Over a rover's wheel stand a steering motor, an angle sensor and a circuit board, on a deck that needs a cover against blown sand. Origin: steering axis, deck top.

- Deck outline: a belt round circles of radius 41 at (0, 0), 26 at (0, 52.5), and 4 at (−104, 32) and (−104, −20). Deck and gear pan reach down to −20.
- Sensor: 52 across, 49 high. A lead loops above it to 67.
- Motor: 36 across at (0, 52.5), 72 high. A separate 42 mm square cap covers it from 49 up.
- Board and plugs: 64 × 52 round (−63, 4), 17 high.
- A tube socket fills x −140 to −100, y −24 to 36, up to 32.
- A 6 mm cable leaves at x −84, height 24, toward +y, and stays plugged in when the cover comes off.
- Screw holes, 3.4 mm: (25, 36), (−42, 50), (−45, −28), with 2.3 mm pilots in the pan below.
- Two a year of this hand.

With only two of this hand, a mould is out of the question, and folded sheet would need many seams round these shapes. I print it in PA12 powder, which needs no supports inside the hollow.

The skin is 2 mm thick, up to 2.8 mm on its slopes, and follows the contents. It starts as the deck's outline with 0.4 mm of play, narrows above the board, and closes over the lead loop at 71 mm. The skirt runs down to −20, so it overlaps the joint between deck and pan.

Where the motor stands out of the skin, a 44 mm tower with a 38 mm bore goes round it; toward the board it is open. It ends at 49 mm, where a square recess clears the cap. One side is cut open round the tube socket. The cable's slot is 7 mm wide and open at the bottom, so the shroud lifts straight off once the cap and the screws are out.

The shroud alone would not keep blown sand from the board. Under the cable the slot stays open, 7 mm wide and 21 mm high above the deck, and at the socket's +y corner a gap of up to 4 mm runs up to 32 mm. I close both with a strip of closed-cell foam, glued to the deck along the inside of the wall from the socket to 5 mm past the slot: 30 mm long, 32 mm high and 9 mm thick. 1 mm of it stands over the deck's edge, where the wall has 0.4 mm of play, so the wall squeezes it by 0.6 mm at the deck and by more above, where it leans in. Its end is cut to fit the socket and glued to it. It is slit from the top for the cable, which is pressed in before the shroud goes on, and it stays on the deck when the shroud comes off.

Three screws go down 6.4 mm wells and bear on 4 mm feet. They pass through the deck into the pan, so one set holds both covers.

The model, in FreeCAD:

```python
"""Shroud. Here z counts from the floor: the deck top, the brief's datum, is at z = 284."""

import math
import FreeCAD as App
import Part
from FreeCAD import Vector

TRACK = 760
ROCKER_X = 260
CLEAR = {3: 3.4, 4: 4.5, 5: 5.5, 6: 6.6, 8: 8.4}

FORK_TOP = 263
MODULE = 1.5
GEAR_TEETH = 50
PINION_TEETH = 20
PAN_Z = FORK_TOP + 1
STEER_MOTOR_Y = MODULE * (GEAR_TEETH + PINION_TEETH) / 2
STEER_MOTOR_D = 36
DECK_Z = 276
DECK_T = 8
KNUCKLE_TOP = 316
OFFSET = TRACK / 2 - ROCKER_X
SOCKET = 40
SOCKET_Y = (-24, 36)
DECK_OUTLINE = [(0, 0, 41), (0, STEER_MOTOR_Y, 26), (-104, 32, 4), (-104, -20, 4)]
SHROUD_WALL, SHROUD_FOOT, SHROUD_SCREWS, SHROUD_TOP, TOWER_TOP, RED_CAP_W = 2, 4, [(25, 36), (-42, 50), (-45, -28)], 355, 333, 42
CORNER_CABLE = (-84, 308)  # x and z where the corner's cable leaves the shroud


def hull(circles, grow=0, z=0):
    """The outline of a belt round circles (x, y, radius), given anticlockwise."""
    ways = [math.atan2(b[1] - a[1], b[0] - a[0]) - math.acos((a[2] - b[2]) / math.dist(a[:2], b[:2])) for a, b in zip(circles, circles[1:] + circles[:1])]
    at = lambda c, way: Vector(c[0] + (c[2] + grow) * math.cos(way), c[1] + (c[2] + grow) * math.sin(way), z)
    edges = []
    for k, c in enumerate(circles):
        middle = ways[k - 1] + (ways[k] - ways[k - 1]) % math.tau / 2
        edges.append(Part.Arc(at(c, ways[k - 1]), at(c, middle), at(c, ways[k])).toShape())
        edges.append(Part.makeLine(at(c, ways[k]), at(circles[(k + 1) % len(circles)], ways[k])))
    return Part.Wire(edges)


def block(x, y, z):
    """A box between the limits x, y and z."""
    return Part.makeBox(x[1] - x[0], y[1] - y[0], z[1] - z[0], Vector(x[0], y[0], z[0]))


def boss(d, low, high, at):
    """Upright cylinders between two heights."""
    return [Part.makeCylinder(d / 2, high - low, Vector(x, y, low)) for x, y in at]


SOCKET_X = (-OFFSET - SOCKET / 2, -OFFSET + SOCKET / 2)


def make_shroud():
    wall, play, deck = SHROUD_WALL, 0.4, DECK_Z + DECK_T
    waist = [(0, 0, 30), (0, STEER_MOTOR_Y, 20), *DECK_OUTLINE[2:]]
    neck = [(0, 0, 26.5), (-4, 40, 13), (-66, 20, 6), (-66, -16, 6)]
    crown = [(0, 0, 7), (-4, 9, 5), (-36, 6, 4), (-36, -7, 4)]
    rows = [(PAN_Z, DECK_OUTLINE), (deck, DECK_OUTLINE), (KNUCKLE_TOP + 3, waist), (TOWER_TOP + 5, neck), (SHROUD_TOP, crown)]

    skin = Part.makeLoft([hull(circles, play + wall, z) for z, circles in rows], True, True)
    skin = skin.fuse(boss(STEER_MOTOR_D + 8, deck, TOWER_TOP, [(0, STEER_MOTOR_Y)]))

    # the hollow leaves the screw bosses standing
    hollow = Part.makeLoft([hull(circles, play, z - drop) for (z, circles), drop in zip(rows, (1, 0, wall, wall, wall))], True, True)
    hollow = hollow.cut(boss(9, deck, SHROUD_TOP + 1, SHROUD_SCREWS))
    shroud = skin.cut(hollow)

    shroud = shroud.cut(boss(CLEAR[3], deck, deck + SHROUD_FOOT, SHROUD_SCREWS))
    shroud = shroud.cut(boss(6.4, deck + SHROUD_FOOT, 360, SHROUD_SCREWS))
    shroud = shroud.cut(boss(STEER_MOTOR_D + 2, deck, TOWER_TOP, [(0, STEER_MOTOR_Y)]))

    half = RED_CAP_W / 2 + play
    cap = block((-half, half), (STEER_MOTOR_Y - half, STEER_MOTOR_Y + half), (TOWER_TOP, 360))
    cap = cap.makeFillet(6, [e for e in cap.Edges if e.BoundBox.ZLength > 1])
    shroud = shroud.cut(cap)

    shroud = shroud.cut(block((SOCKET_X[0], SOCKET_X[1] + play), (SOCKET_Y[0] - play, STEER_MOTOR_Y), (PAN_Z, KNUCKLE_TOP + play)))

    # it lifts off over the plugged cable; a foam strip on the deck closes the slot below the cable, and the gap at the socket's corner
    slot = Part.Face(hull([(*CORNER_CABLE, 3.5), (CORNER_CABLE[0], PAN_Z, 3.5)], z=-60)).extrude(Vector(0, 0, 28))
    slot.Placement = App.Placement(Vector(0, 0, 0), App.Rotation(Vector(1, 0, 0), 90))
    return shroud.cut(slot).removeSplitter()


result = make_shroud()
Part.show(result)
```
